The swing shaft of a robot goalkeeper leaves its bearing housing through this cap, which holds the bearings in place and keeps hall dust out. 200 are needed a year.

All positions run forward from the front bearing's outer ring, in mm:
- The ring is 52 outside and takes the clamping force on its outer 2.5.
- The housing's bore is 52 and its outside 74. It ends at 2.8, with four M4 threads on a 63 circle.
- The shaft is 30 in diameter here, and turns through 102° to each side.
- A bought shaft seal, 30 × 47 × 7, goes into the cap.
- A fixed sheet stands across the front at 12.5.
- The ball's thrust goes into the housing; the cap sees only the clamping force and the rebound.

The cap has two jobs on one axis: it clamps a ring and centres a seal. Spigot and seal seat are turned in one chucking from 6061 bar, so they run true to each other.

The spigot is 3.3 mm long, while the housing ends 2.8 mm from the ring. So with bearings of full width the cap lands on the ring with 0.5 mm still open at the housing, and the screws clamp the bearings without shims. Each of the two bearings may be 0.12 mm narrow, together 0.24 mm, and the gap is still 0.26 mm then. With a 3 mm spigot it would be only 0.2 mm at full width, and with the narrowest bearings the cap would land on the housing and leave the rings 0.04 mm loose. The 47 mm seal seat leaves the spigot's wall 2.5 mm thick; between its chamfers the end is about 1.5 mm wide, but the ring's own corner is rounded by at least 1 mm, so at most about 1 mm bears on the ring.

The seal enters from behind, against a 1.5 mm lip whose 33 mm bore clears the shaft by 1.5 mm. The cap's front is 9.8 mm from the ring, 2.7 mm short of the fixed sheet. The four M4 screws are countersunk so that no head uses up that gap.

The part in CadQuery (millimetres):

```python
"""Bearing cap. z runs forward from its face toward the housing, 3.3 mm in front of the bearing's outer ring."""

import math
import cadquery as cq

CLEARANCE = {3: 3.4, 4: 4.5, 5: 5.5, 6: 6.6, 8: 9}
BEARING_OD = 52
HOUSING_D = 74
CAP_T, CAP_SPIGOT, CAP_PCD, CAP_LIP, CAP_BORE = 6.5, 3.3, 63, 1.5, 33  # the spigot keeps the cap off the housing, even with the narrowest bearings
SEAL_OD = 47
SLIP = 0.03
LEAD_IN = 0.5


def sin(angle):
    return math.sin(math.radians(angle))


def cos(angle):
    return math.cos(math.radians(angle))


def ring(diameter, count, start=0):
    return [(diameter / 2 * cos(start + 360 * k / count), diameter / 2 * sin(start + 360 * k / count)) for k in range(count)]


CAP_HOLES = ring(CAP_PCD, 4, 45)


def turned(*profile):
    """A half section of (diameter, z) corners, to be revolved about z."""
    return cq.Workplane("XZ").polyline([(d / 2, z) for d, z in profile]).close()


c, spigot = LEAD_IN, BEARING_OD - SLIP
cap = (
    turned((SEAL_OD + 2 * c, -CAP_SPIGOT), (spigot - 2 * c, -CAP_SPIGOT), (spigot, c - CAP_SPIGOT), (spigot, 0), (HOUSING_D, 0), (HOUSING_D, CAP_T),
           (CAP_BORE, CAP_T), (CAP_BORE, CAP_T - CAP_LIP), (SEAL_OD, CAP_T - CAP_LIP), (SEAL_OD, c - CAP_SPIGOT))
    .revolve(360, (0, 0), (0, 1))
    .faces(">Z").workplane(origin=(0, 0, CAP_T))
    .pushPoints(CAP_HOLES)
    .cskHole(CLEARANCE[4], 9, 90)
)

result = cap
```
